This door closes the battery bay in a toy quadcopter's flat belly. A child opens it with a fingernail for every charge.

Datum: the craft's upright axis at the belly's outer face, z into the craft. The bay opens over x ±13.6 and y -22.6 to 29.6 mm. The belly is 1 mm thick. At y = -15 and 18 it has windows 5.4 mm wide: notches in the bay's edge out to x = -15.7, and openings from x = 18.2 to 21.5. Another, 5.4 mm wide at y = 0, spans x = 17.0 to 18.9. There is 2.4 mm of height above the belly's outer face in the first four.

The 18 g battery, 25 mm across the bay, 42 mm along it and 8.5 mm high, rests on the door, centred on the axis. Its connector, 13 mm long across the bay, lies at y = 25.8 with its underside at z = 7.55 and needs support. The battery warms up in flight. A 1 m fall means 100 g. The ground is 20 mm below. 100,000 a year.

Opened at every charge, the door should have no loose fastener, so it slides and latches in one ABS moulding.

Four hooks, 5 mm wide, pass the windows and slide 1.1 mm over the belly's floor. In a fall the battery pushes with 18 N, at most 5.1 N of it on one hook; 2 mm off the middle of a 1 mm stem, that bends it to about 13 MPa.

The latch is a tongue 8 mm wide and 1.1 mm thick, rooted at x = 6. Its barb, 0.7 mm high, drops into the fifth window. Its tip is cranked 2 mm away from the belly for the nail, and freeing it takes 1 to 2 N.

The two far hooks stand over openings in the plate, through which the mould forms their undersides without a slide. The plate laps the bay's edge by about 1 mm. A rib 7.45 mm high carries the connector, four slots let heat out, and three ridges give the thumb a hold.

The part in build123d (millimetres):

```python
"""Battery door. Four hooks slide over the belly's floor and a barb drops in behind them; a fingernail lifts the latch with 1 to 2 N to slide it back.
The door is drawn from the belly's outer face, z = 0. BELLY_Z, BAY_TOP and the plug's height count from the plane of the arm tubes, 15.5 above that face."""

from math import radians, tan
from build123d import *

CUT = Mode.SUBTRACT
RIB_DRAFT = 0.6  # ribs, bosses and bores
WALL = 1
BELLY_Z = -15.5
PLAY = 0.2  # between moulded pieces that slide or drop together
BAY_HALF = 13.5
BAY_BACK = -22.5
BAY_FRONT = 29.5
BAY_TOP = -4.5
BATTERY_PLUG = (6.5, 6.4, 3.4)
BATTERY_PLUG_AT = (0, 25.8, BAY_TOP - 0.05 - BATTERY_PLUG[2] / 2)
DOOR_HOOKS, FAR_HOOK_X = [-15, 18], 19.2
DOOR_T, HOOK_W, DOOR_LAP, DOOR_SLIDE = 1.1, 5, 1.2, 1.1
LATCH_ROOT, LATCH_KNEE, LATCH_TIP, LATCH_W, LATCH_LIFT = 6, 21, 25, 8, 2
BARB_X, BARB_W, BARB_H = (17.2, 18.8), 5, 0.7


def outline(points, plane=Plane.XY):
    """A sketch of one polygon."""
    area = sum(a[0] * b[1] - b[0] * a[1] for a, b in zip(points, [*points[1:], points[0]]))
    with BuildSketch(plane) as sketch:
        Polygon(*(points if area > 0 else points[::-1]), align=None)
    return sketch.sketch


def repeat(shape, at, mode):
    with Locations(*(at or [(0, 0)])):
        add(shape, mode=mode)


def drafted(sketch, root, tip, draft=RIB_DRAFT, at=None, mode=Mode.ADD):
    """A sketch drawn from height root to height tip, narrowing on the way."""
    shape = extrude(sketch, abs(tip - root), taper=draft, mode=Mode.PRIVATE)
    repeat((shape if tip > root else shape.mirror(Plane.XY)).moved(Location((0, 0, root))), at, mode)


def rib(x, y, root, tip, at=None, mode=Mode.ADD, corner=0, draft=RIB_DRAFT):
    """A drafted block or pocket that spans x and y at its tip."""
    more = abs(tip - root) * tan(radians(draft))
    with BuildSketch() as sketch:
        with Locations((sum(x) / 2, sum(y) / 2)):
            Rectangle(abs(x[1] - x[0]) + 2 * more, abs(y[1] - y[0]) + 2 * more)
        if corner:
            fillet(sketch.vertices(), corner + more)
    drafted(sketch.sketch, root, tip, draft, at, mode)


def block(x, y, z, at=None, mode=Mode.ADD, corner=0):
    """A block or window too low to need draft."""
    rib(x, y, *z, at, mode, corner, draft=0)


def span(width, middle=0):
    return (middle - width / 2, middle + width / 2)


def latch_side(thick):
    """The door's latch seen from the side: its outer face, cranked for a fingernail, and what lies within thick of it."""
    face = [(LATCH_ROOT, -DOOR_T), (LATCH_KNEE, -DOOR_T), (LATCH_TIP, -DOOR_T - LATCH_LIFT)]
    return outline(face + [(x, z + thick) for x, z in face[::-1]], Plane.XZ)


edge, hooks = BAY_HALF + DOOR_LAP, [(0, y) for y in DOOR_HOOKS]
with BuildPart() as part:
    block(span(2 * edge), (BAY_BACK - DOOR_LAP, BAY_FRONT + DOOR_LAP), (-DOOR_T, 0), corner=2)
    block((0, FAR_HOOK_X + 3), span(HOOK_W + 4), (-DOOR_T, 0), hooks, corner=1.5)
    block((FAR_HOOK_X - 1 - DOOR_SLIDE, FAR_HOOK_X), span(HOOK_W), (-DOOR_T, 0), hooks, CUT)  # the far hooks are moulded through these
    for x in (-edge, FAR_HOOK_X):
        block((x, x + WALL), span(HOOK_W), (0, 2 * WALL + PLAY), hooks)
        block((x - 1 - DOOR_SLIDE, x), span(HOOK_W), (WALL + PLAY, 2 * WALL + PLAY), hooks)
    # Latch
    block((LATCH_ROOT, edge + 1), span(LATCH_W + 2.4), (-DOOR_T, 0), mode=CUT, corner=0.5)
    extrude(latch_side(DOOR_T), LATCH_W / 2, both=True)
    extrude(outline([(BARB_X[0], 0), (BARB_X[0] + 1, BARB_H), (BARB_X[1], BARB_H), (BARB_X[1], 0)], Plane.XZ), BARB_W / 2, both=True)
    # A rib under the battery's plug, ridges for the thumb, and vents
    rib(span(10), span(WALL, BATTERY_PLUG_AT[1]), 0, BATTERY_PLUG_AT[2] - BATTERY_PLUG[2] / 2 - BELLY_Z - 0.1)
    block(span(WALL), span(10), (-DOOR_T - 0.5, -DOOR_T), [(x, 0) for x in (-9, -6, -3)])
    with BuildSketch(Plane.XY.offset(-DOOR_T)):
        with Locations(*((0, s * y) for s in (-1, 1) for y in (10, 16))):
            SlotOverall(16, 3)
    extrude(amount=DOOR_T, mode=CUT)

result = part.part
```
